At the elbow of a wafer robot, a nut has to draw two 15 × 24 × 5 mm ball bearings together on a stainless spindle threaded M15 × 1, and hold about 100 N of preload. A spacer between the inner rings, faced about 0.1 mm shorter than the one between the outer rings, sets that preload once the inner rings are clamped tight on it. The nut bears on the upper bearing's inner ring. From that ring's face, a belt runs across 4.6 mm above, and a plate with a 21.6 mm hole surrounds the nut and turns relative to it. It must be tightened from above, before the belt goes on. The robot works in a clean room, and we make 300 of them a year.

Stainless on stainless tends to gall on a fine thread, so the nut is brass. C360 bar also turns and taps quickly.

There is only 4.6 mm under the belt. At 3.8 mm high the nut keeps 0.8 mm clear and still has nearly four turns of thread, plenty for a preload of 100 N and for clamping the rings on their spacer: even 1 kN shears the brass at only about 12 MPa. Its 20 mm diameter leaves 0.8 mm inside the plate's hole.

The underside has a raised face, 17.6 mm in diameter and 0.5 mm high. It touches only the inner ring and keeps the wider rim off the bearing's shield and outer ring.

For tightening from above, four 3 mm notches, milled 1.6 mm deep into the top edge, take a pin socket.

A plain thread alone could work loose as the elbow swings, and less than one turn would lose the preload and bring the nut up against the belt. So the nut is set with medium threadlocker: a drop in its own thread, which the spindle pushes up, away from the bearing. Both threads are degreased first, and the elbow stays still until the threadlocker has cured.

The model, in CadQuery:

```python
"""Lock nut."""

import cadquery as cq

B6802_BORE = 15
LOCK_NUT_H = 3.8
LOCK_NUT_D, LOCK_NUT_EDGE = 20, 0.15  # threaded M15 x 1, and set with medium threadlocker
LOCK_NUT_COLLAR_D, LOCK_NUT_COLLAR_H = 17.6, 0.5
LOCK_NOTCH_D, LOCK_NOTCH_R, LOCK_NOTCH_H = 3, 10.3, 1.6  # for a four-pin socket

collar = (
    cq.Workplane("XY")
    .circle(LOCK_NUT_COLLAR_D / 2)
    .extrude(LOCK_NUT_COLLAR_H)
    .faces("<Z")
    .edges()
    .chamfer(LOCK_NUT_EDGE)
)

body = (
    cq.Workplane("XY")
    .workplane(offset=LOCK_NUT_COLLAR_H)
    .circle(LOCK_NUT_D / 2)
    .extrude(LOCK_NUT_H - LOCK_NUT_COLLAR_H)
    .edges("%CIRCLE")
    .chamfer(LOCK_NUT_EDGE)
)

notches = (
    cq.Workplane("XY")
    .workplane(offset=LOCK_NUT_H - LOCK_NOTCH_H)
    .polarArray(LOCK_NOTCH_R, 0, 360, 4)
    .circle(LOCK_NOTCH_D / 2)
    .extrude(LOCK_NOTCH_H)
)

nut = (
    body.union(collar)
    .faces(">Z")
    .workplane(origin=(0, 0, LOCK_NUT_H))
    .hole(B6802_BORE)
    .edges(cq.selectors.RadiusNthSelector(0))
    .chamfer(LOCK_NUT_EDGE)
    .cut(notches)
)

result = nut
```
